The foot of a hydraulic lift cylinder swings on this part, deep inside a machine's chassis. The cylinder's eye is 69 mm wide with a PTFE-lined 30 mm bore. It sits between two 12 mm steel plates with 30 mm holes, whose outer faces are 96 mm apart. Batteries stand on both sides, 66 mm from the middle. At relief pressure the cylinder pushes with 80 kN, and it swings a few degrees at every lift. Nobody will reach this spot to grease it. We make 200 machines a year, with one in each.

As a beam between the plates, and with the eye's 1.5 mm of play on each side counted, the pin bends with 80 kN × (69 + 24 + 6) / 8 = 990 N m. At 30 mm that is about 370 MPa, which would yield mild steel. The lining also wants a hard, smooth partner. Hardened shafting answers both. It is ground to 29.95 mm and hard-chromed against rust, since no grease will protect it.

The batteries leave only 18 mm beside each plate, so a circlip holds each end; with its shim and land it needs under 6. The grooves are 28.6 mm in diameter and start 49.25 mm from the middle. That is 1.25 mm outside the plates, which leaves room for a 1 mm shim to take up variation in the welded width. Outside each groove, 3 mm of pin, chamfer included, backs the ring.

The whole pin is 107.7 mm long and ends 12 mm short of the batteries. The end chamfers of 0.8 mm help it through the holes.

The part in FreeCAD (millimetres):

```python
"""Lift foot pin."""

import FreeCAD as App
import Part
from FreeCAD import Vector

RUN = 0.05  # a pin's running clearance, off the pin
CHAMFER = 0.8
CIRCLIPS = {20: (19, 1.2, 2), 25: (23.9, 1.2, 1.7), 30: (28.6, 1.5, 3)}  # DIN 471: groove, thickness, land
PIN_SHIM = 1
END_PLAY = PIN_SHIM + 0.25
COLUMN_HALF = 48
MAIN_PIN = 30


def spun(points):
    """A profile of (radius, z) turned about z."""
    wire = Part.makePolygon([Vector(x, 0, z) for x, z in [*points, points[0]]])
    return Part.Face(wire).revolve(Vector(0, 0, 0), Vector(0, 0, 1), 360)


def clip_pin(d, grip):
    """A ground pin with a DIN 471 groove outside each end of its grip."""
    root, thick, land = CIRCLIPS[d]
    r, start = (d - RUN) / 2, grip / 2 + END_PLAY
    far = start + thick + 0.1
    end = far + land
    half = [(r, start), (root / 2, start), (root / 2, far), (r, far), (r, end - CHAMFER), (r - CHAMFER, end), (0, end)]
    return spun([*half, *[(x, -z) for x, z in half[::-1]]])


def make_lift_foot_pin():
    return clip_pin(MAIN_PIN, 2 * COLUMN_HALF)


result = make_lift_foot_pin()
Part.show(result)
```
